A stool's back pad tips 12 degrees on a hinge. As it does, its foot swings forward, away from the upright, and opens a gap. Close it from below, so that it stays under 8 mm.

Measure from the hinge axis. The pad's board has its rear face 13.4 mm in front of it. The pad's shell leaves an opening 90 mm wide there. A fence on the upright, 81 mm wide, reaches forward to 9 mm in front of the axis, with its underside about 80 mm below it. The upright's own cover lies 2.7 mm behind the axis; don't touch it at rest.

The board has pilot holes for two 4.2 mm tapping screws, 55 mm below the axis and 22 mm either side of the middle. Lower than 64 mm below the axis, a stapled hem stands up to 1.5 mm off the board. It will be seen and wiped. 20,000 a year.

A flat cover alone would fail: at full tilt it would stand some 18 mm from the fence. So the part is a plate with a skirt along its lower edge that reaches back under the fence.

The skirt starts 82 mm below the hinge, 2 to 4 mm under the fence. Its tip is 15.5 mm behind the board, just 0.6 mm short of the upright's cover at rest. At full tilt the tip has moved 82 × sin 12° = 17 mm forward, to about 15 mm in front of the axis, which leaves 6 mm to the fence's edge.

The plate is 88 mm wide, to fit the opening, and 1.8 mm thick. Two round feet, 10 mm across and 1.8 mm high, carry it at the screws, clear of hem and staples.

It is injection moulded in PP. The skirt is 2.5 mm thick at its root, has 1 degree of draft, and its tip is rounded by 0.9 mm for the fingers' sake.

CAD program (OpenSCAD, mm):

```openscad
/* Joint trim. Closes the foot of the back shell's window; its skirt lies just below the finger guard. z runs back from the board's rear face and y runs up; the hinge axis lies at y = -55, z = 13.4. */

$fn = 96;

// it stands clear of the staples on two feet
TRIM_W = 88;
TRIM_ENDS = [-140, -101];
TRIM_LIFT = 1.8;
TRIM_T = 1.8;
TRIM_H = 15.5;
TRIM_R = 4;
TRIM_FOOT_D = 10;
TRIM_SCREWS = [[-22, -110], [22, -110]];
WALL = 2.5;
WELL_HOLE = 4.6;

SKIRT_DRAFT = 1; // degrees
SKIRT_ROUND = 0.9;
eps = 0.01;

low = TRIM_ENDS[0];
high = TRIM_ENDS[1];

module plate() {
    translate([0, low, TRIM_LIFT])
        linear_extrude(TRIM_T)
            offset(r = TRIM_R) offset(delta = -TRIM_R)
                translate([-TRIM_W / 2, 0])
                    square([TRIM_W, high - low]);
}

// one round end of the skirt, drafted and with its top edge rounded
module skirt_end() {
    h = TRIM_H - TRIM_LIFT - TRIM_T;
    steps = 24;
    arc_z = h - SKIRT_ROUND;
    arc_x = WALL / 2 - arc_z * tan(SKIRT_DRAFT) - SKIRT_ROUND / cos(SKIRT_DRAFT);

    rotate_extrude()
        polygon(concat(
            [[0, -eps], [WALL / 2, -eps], [WALL / 2, 0]],
            [for (i = [0 : steps])
                let (a = SKIRT_DRAFT + (90 - SKIRT_DRAFT) * i / steps)
                [arc_x + SKIRT_ROUND * cos(a), arc_z + SKIRT_ROUND * sin(a)]],
            [[0, h]]
        ));
}

module skirt() {
    end_x = (TRIM_W - TRIM_R - WALL) / 2;

    translate([0, low + WALL / 2 + 0.5, TRIM_LIFT + TRIM_T])
        hull()
            for (x = [-end_x, end_x])
                translate([x, 0, 0])
                    skirt_end();
}

module feet() {
    for (p = TRIM_SCREWS)
        translate(p)
            cylinder(d = TRIM_FOOT_D, h = TRIM_LIFT + eps);
}

module holes() {
    for (p = TRIM_SCREWS)
        translate([p[0], p[1], -eps])
            cylinder(d = WELL_HOLE, h = TRIM_H + eps);
}

difference() {
    union() {
        plate();
        skirt();
        feet();
    }
    holes();
}
```
